- Spacer in a rubber mount under a transformer core. The mount's bolt has to be fully tight, yet the rubber must be squeezed only by a set amount.
- Datum: the steel floor on which it stands, z = 0, in mm.
- On the floor lies a rubber pad, 10 thick with a 15.5 hole. Then comes the core's steel foot, 4.76 thick, and a rubber cushion, 5 thick with a 15.5 hole.
- Inside the foot's hole, a rubber bush of bore 15 surrounds the spacer.
- An M10 bolt runs up through it, to a washer of 30 outside and 10.5 bore on top.
- Pad and cushion together are to be squeezed by 1 mm.
- In freight, a 2 g knock of 4,600 N is shared by four mounts: 1,150 N sideways on each.
- Damp air; 8,000 a year.

The length does the work: 10 + 4.76 + 5 - 1 = 18.76 mm. The washer stops on the sleeve once the rubber has given its 1 mm, and more pull squeezes it no further until the sleeve itself yields.

Drawn tube, 15 x 2 mm, only needs sawing, deburring and zinc plating. Its outside fits the bush and its 11 mm bore clears the bolt. The annulus is π/4 x (15² - 11²) = 82 mm².

To hold 1,150 N sideways by friction at 0.15, the bolt must pull 7.7 kN, which puts 94 MPa in the sleeve. Fitters pull harder than that, and a sleeve that yields would shorten and squeeze the rubber more. S355 takes 82 x 355 = 29 kN first. S235 would give way at 19 kN, which a class 8.8 M10 bolt can reach. Its proof load, 58 mm² x 580 MPa = 34 kN, would crush S355 too, so the mount must be tightened with a torque wrench, to 40 N m: about 40 / (0.2 x 0.010) = 20,000 N, or 20 kN.

The part in FreeCAD (millimetres):

```python
"""Mount sleeve. The mount's bolt tightens on it, and its length sets the squeeze of the rubber."""

import FreeCAD as App
import Part
from FreeCAD import Vector

PLATE = 4.76
PAD_T = 10
CUSHION_T = 5
SLEEVE_D, SLEEVE_WALL, MOUNT_SQUEEZE = 15, 2, 1  # pad and cushion share the squeeze
SLEEVE_L = PAD_T + PLATE + CUSHION_T - MOUNT_SQUEEZE
bore = SLEEVE_D - 2 * SLEEVE_WALL
outside = SLEEVE_D
t = SLEEVE_L

washer = Part.makeCylinder(outside / 2, t)
washer = washer.cut(Part.makeCylinder(bore / 2, t + 2, Vector(0, 0, -1)))

result = washer
Part.show(result)
```
